Two of these bars carry the wheels of a vacuum valve's carriage, one along each side of its 17 mm thick strongback. Datum: the middle of the strongback's edge, at the level of its back. The edge is 236 mm long, and has a notch 44 mm wide and 30 mm deep behind each main wheel, with room for the pin's head.

- Two main wheels, 38 x 17.5 mm, at ±62 mm along the edge, axles 17.7 mm above the datum and square to the edge. With washers their bearings are 18.3 mm wide; pins 12 mm. Each bears 3 kN when the gate is locked.
- Two side wheels, 31 mm in diameter, at ±138 mm, 18 mm above the datum, on upright 10 mm pins. Bearings with washers are 10.4 mm. They reach 30.5 mm out and carry 130 N each.

Walls: 32 mm from the edge, 1.3 mm below the datum, 38.7 mm above. The wheels' height sets the seal's squeeze and must not shift. High vacuum, 150 °C bake, 240 a year.

The bar has to hold four axles in two directions and pass 6 kN from strongback to wheels without creeping. It is one piece of 304L, 300 x 25 x 30 mm, milled so that all axle holes keep their places to each other.

The main wheels stand in through slots 18.6 mm wide. That leaves a cheek of 3.2 mm on each side, and the pin presses on them with 3,000 / (2 x 3.2 x 12) = 39 MPa. The ends are forked 10.7 mm wide for the side wheels. Their pins sit 2.5 mm outside the bar's middle, so the wheels stand 5.5 mm proud of the bar and meet the wall first.

Screws alone could slip in their clearance holes and change the squeeze. Two 6 mm dowels therefore fix the height, at 6,000 / (2 x 28.3) = 106 MPa in shear. Four M8 screws with sunk heads clamp the bar.

CAD program (FreeCAD, mm):

```python
"""Carriage bar. Stands on z = 0, outer face toward +Y: two wheels for the broad walls, one in each forked end for the narrow wall.
The origin is in the middle of the bar's width, 12.5 mm outside the datum on the strongback's edge."""

import FreeCAD as App
import Part
from FreeCAD import Vector

GAP = 40
BODY_W = 414
WALL = 5
LINK_X = 62
PRESS = 0.02
BACK_Z = -1.7
BACK_T = 17
BACK_HALF_W = 170
BACK_R = 6.5
BAR_L, BAR_W, BAR_H, BAR_GRIP = 300, 25, 30, 16.5
BAR_SCREWS, BAR_DOWELS = (-98, -28, 28, 98), (-111, 111)
WHEELS_X, SIDE_WHEEL_X, SIDE_PIN_GRIP = (-LINK_X, LINK_X), 138, 24
GAP_PLAY, WIDTH_PLAY = 2, 3  # the carriage's room in the welded body, whose gap is held to +-1 and whose width to +-2
WHEEL_D = GAP - GAP_PLAY
SIDE_WHEEL_D = 31
WHEEL_SLOT_L, WHEEL_SLOT_W, BAR_FORK_W = 48, 18.6, 10.7
BAR_FORK_X = 121
WHEEL_BEARING = (12, 18.5, 32, 15.9)  # 3201: bore, inner ring, outside, width
PIN_D = 10
DOWEL_D = 6
CLEAR = {2: 2.4, 3: 3.2, 4: 4.5, 5: 5.5, 6: 6.6, 8: 9}
HEAD = {2: 3.8, 3: 5.5, 4: 7, 5: 8.5, 6: 10, 8: 13}
SIDE_WHEEL_Y = (BODY_W - WIDTH_PLAY - SIDE_WHEEL_D - BAR_W) / 2 - WALL - BACK_HALF_W
AXLE_H = WHEEL_D / 2 - GAP / 2 - (BACK_Z - BACK_T)
BAR_FORKS_Z = (BAR_H - SIDE_PIN_GRIP / 2, BAR_H - SIDE_PIN_GRIP - BAR_FORK_W / 2)


def drill(shape, d, depth, point, way):
    """Drills into a face at the point, where way points out of the face."""
    return shape.cut(Part.makeCylinder(d / 2, depth, point, way * -1))


def counterbore(shape, d, thickness, grip, point, way):
    shape = drill(shape, CLEAR[d], thickness, point, way)
    return drill(shape, HEAD[d] + 1, thickness - grip, point, way)


def slab(length, width, radius, height, x=0):
    """A rounded rectangle centred on (x, 0), extruded from z = 0."""
    box = Part.makeBox(length, width, height, Vector(x - length / 2, -width / 2, 0))
    return box.makeFillet(radius, [e for e in box.Edges if e.BoundBox.ZLength > height / 2])


def fork(side, z):
    """The slot across one end of the bar, round at its inner end and open at the other."""
    r = BAR_FORK_W / 2
    y = -BAR_W / 2
    inner, outer = side * BAR_FORK_X, side * (BAR_L / 2 + r)
    low, high = Vector(inner, y, z - r), Vector(inner, y, z + r)
    arc = Part.Arc(low, Vector(inner - side * r, y, z), high).toShape()
    sides = Part.makePolygon([high, Vector(outer, y, z + r), Vector(outer, y, z - r), low])
    return Part.Face(Part.Wire([arc, sides])).extrude(Vector(0, BAR_W, 0))


UP, OUT = Vector(0, 0, 1), Vector(0, 1, 0)

bar = slab(BAR_L, BAR_W, 6, BAR_H)
for x in WHEELS_X:
    bar = bar.cut(slab(WHEEL_SLOT_L, WHEEL_SLOT_W, BACK_R, BAR_H, x))
for s in (1, -1):  # the forks, and the room under them for the pins' retaining rings
    for z in BAR_FORKS_Z:
        bar = bar.cut(fork(s, z))
for s in (1, -1):
    bar = drill(bar, PIN_D, BAR_H, Vector(s * SIDE_WHEEL_X, SIDE_WHEEL_Y, BAR_H), UP)
for x in WHEELS_X:
    bar = drill(bar, WHEEL_BEARING[0], BAR_W, Vector(x, BAR_W / 2, AXLE_H), OUT)
for x in BAR_SCREWS:
    bar = counterbore(bar, 8, BAR_W, BAR_GRIP, Vector(x, BAR_W / 2, BACK_T / 2), OUT)
for x in BAR_DOWELS:  # the dowels set the gate's squeeze, and carry it
    bar = drill(bar, DOWEL_D - PRESS, BAR_W, Vector(x, BAR_W / 2, BACK_T / 2), OUT)

result = bar
Part.show(result)
```
